- Job: shut one side of a robot's elbow, where a small motor drives a belt.
- Datum: the forearm's axis, directly above the elbow joint; x to the tail, z up; heights from the casting's side face.
- The face's edge: radius 33 about (65, 0) at the tail; a straight front end at x = -87, half-height 43; long edges bowed at about 1,200.
- Below, the face ends at a line drawn tight round three circles: radius 44 about (0, -75), 48 about (-80, -96) and 44 about (60, -120). The upper arm swings 2 mm inside it.
- The forearm turns 2 mm ahead of the front end.
- M3 threads, 7 deep: (-69, ±23) and (83, 0).
- Underneath: a pulley 5.8 high at x = -36 to -24; screw heads 6 high at (-47, -13) and (-47, -23); the motor, 2.3 high, back to x = 51.
- Dry indoor cell; 1,000 a year.

Two moving links pass within 2 mm of this cover, so its edges must follow the casting and never overhang it. An ABS moulding repeats that outline, and 1,000 a year carries the mould.

The shell stands 10 mm high over the pulley. With a 2.2 mm wall that leaves 2 mm of running room. Behind the pulley there is less to cover, so the face falls to about 4 mm at the tail. The long edges are bevelled.

The front end and the scalloped underside lean by 2°, away from the moving links, which also gives the draft to release the part.

Three screws hold it, with their heads in 8 mm wells. The front seats are 6 mm above the face and the tail seat 2 mm, because the shell is lower there. M3 x 12 and M3 x 8 screws both engage by 6 mm.

The part in FreeCAD (millimetres):

```python
"""Elbow drive cover. y counts from the forearm's axis: the casting's side face lies at y = -46, and the cover stands out from it toward -y."""

import math
import FreeCAD as App
import Part
from FreeCAD import Vector

FRONT = Vector(-1, 0, 0)
DRIVE = Vector(0, -1, 0)

ELBOW_OFFSET = 75
CLEAR = {2: 2.4, 2.5: 2.9, 3: 3.4, 4: 4.5, 5: 5.5, 6: 6.6}
NECK_HALF = 42
SEAM, SEAM_GAP = 88, 2  # the middle of the gap between elbow and forearm, ahead of the elbow joint, and its width
ELBOW_FRONT = SEAM - SEAM_GAP / 2
TAIL, TAIL_R = 101, 36
BODY_HALF = 46  # half the width and half the height of elbow and forearm at the seam
ELBOW = [(TAIL - TAIL_R, 0, TAIL_R, 1200), (-SEAM, 0, BODY_HALF, 1200)]
SCALLOP = [(0, -ELBOW_OFFSET, 44, 0), (-80, -96, 48, 0), (60, -120, 44, 0)]  # what the arm's cheeks sweep
ELBOW_SCREWS = [(-69, 23), (-69, -23), (83, 0)]
COVER_WALL = 2.2
BEVEL = [(BODY_HALF, 3), (51, 5.8), (56, 13)]
BEVEL_INSIDE = [(BODY_HALF, 5.3), (50, 7.6), (56 - COVER_WALL, 13)]
TAIL_FALL = [(-20, 56.5), (45, 54.2), (105, 49.5)]  # the elbow cover's face in plan
ELBOW_HEAD_SEATS = [52, 52, 48]
HEAD_WELL = 8


def turned(v, angle):
    """A direction in the side view, turned from x toward z by an angle in radians."""
    return App.Rotation(DRIVE, math.degrees(angle)).multVec(v)


def face_off(body, at, lean):
    """Takes away all that lies further to the front than at; a moulded end wall leans."""
    block = Part.makeBox(200, 900, 900, at + Vector(-200, -450, -450))
    return body.cut(block.rotated(at, Vector(0, 0, 1), lean))


def flank(a, b):
    """The outward normals where the flank from circle a leaves it and where it meets circle b."""
    span = Vector(b[0] - a[0], 0, b[1] - a[1])
    way = span / span.Length
    if not a[3]:
        normal = turned(way, -math.acos((a[2] - b[2]) / span.Length))
        return normal, normal
    p, q = a[3] - a[2], a[3] - b[2]
    normal = turned(way, -math.acos((q * q - p * p - span.Length ** 2) / (2 * p * span.Length)))
    return normal, (span + normal * p) / q


def outline(chain, y=0.0, inset=0.0):
    """A link's side outline at y, drawn in by inset."""
    normals = [flank(a, b) for a, b in zip(chain, chain[1:] + chain[:1])]
    edges = []
    for k, (x, z, r, bow) in enumerate(chain):
        centre, (x2, z2, r2, _) = Vector(x, y, z), chain[(k + 1) % len(chain)]
        arrive, (leave, meet) = normals[k - 1][1], normals[k]
        start, end = centre + leave * (r - inset), Vector(x2, y, z2) + meet * (r2 - inset)
        sweep = math.atan2(DRIVE.dot(arrive.cross(leave)), arrive.dot(leave)) % (2 * math.pi)
        middle = centre + turned(arrive, sweep / 2) * (r - inset)
        edges.append(Part.Arc(centre + arrive * (r - inset), middle, start).toShape())
        if bow:
            halfway = leave + meet
            middle = centre - leave * (bow - r) + halfway * ((bow - inset) / halfway.Length)
            edges.append(Part.Arc(start, middle, end).toShape())
        else:
            edges.append(Part.LineSegment(start, end).toShape())
    return Part.Wire(edges)


def crowned(chain, rows):
    """A body lofted through a link's outline at rows of (y, inset)."""
    return Part.makeLoft([outline(chain, y, inset) for y, inset in rows], True, False, False, 8)


def drafted(y0, y1, inset, angle):
    """Rows for a wall that leans in from y0 to y1."""
    return [(y0, inset), (y1, inset + abs(y1 - y0) * math.tan(math.radians(angle)))]


def plug(at, out, d, length, taper):
    """A round boss or core from a point outward; taper narrows it on the way."""
    return Part.makeCone(d / 2, d / 2 - length * math.tan(math.radians(taper)), length, at, out)


def screw_wells(body, seats, out, rim, wall, thread=3):
    """In the outer body, a well and a hole for each screw; in the room, the boss round them."""
    for at in seats:
        post = at.dot(out) - rim + 1
        if wall:
            body = body.cut(plug(at - out * wall, out, HEAD_WELL + 3.2, 20, taper=-1))
            body = body.cut(plug(at, out * -1, CLEAR[thread] + 4, post, taper=0.7))
        else:
            body = body.cut(plug(at, out, HEAD_WELL, 20, taper=-1.5))
            body = body.cut(plug(at - out * post, out, CLEAR[thread], post + 1, taper=-0.7))
    return body


def elbow_cover_body(wall=0.0):
    body = crowned(ELBOW, [(-y, inset) for y, inset in (BEVEL_INSIDE if wall else BEVEL)])
    body = face_off(body, FRONT * (ELBOW_FRONT - wall) + DRIVE * BODY_HALF, 2)
    fall = [Vector(x, wall - y, -60) for x, y in TAIL_FALL]
    arc = Part.Arc(*fall).toShape()
    sides = Part.makePolygon([fall[2], Vector(fall[2].x, -70, -60), Vector(fall[0].x, -70, -60), fall[0]])
    body = body.cut(Part.Face(Part.Wire([arc] + sides.Edges)).extrude(Vector(0, 0, 120)))
    body = body.cut(crowned(SCALLOP, drafted(-NECK_HALF, -60, -wall, -2)))
    seats = [Vector(x, -y, z) for (x, z), y in zip(ELBOW_SCREWS, ELBOW_HEAD_SEATS)]
    return screw_wells(body, seats, DRIVE, BODY_HALF, wall)


def make_elbow_drive_cover():
    return elbow_cover_body().cut(elbow_cover_body(COVER_WALL))


result = make_elbow_drive_cover()
Part.show(result)
```
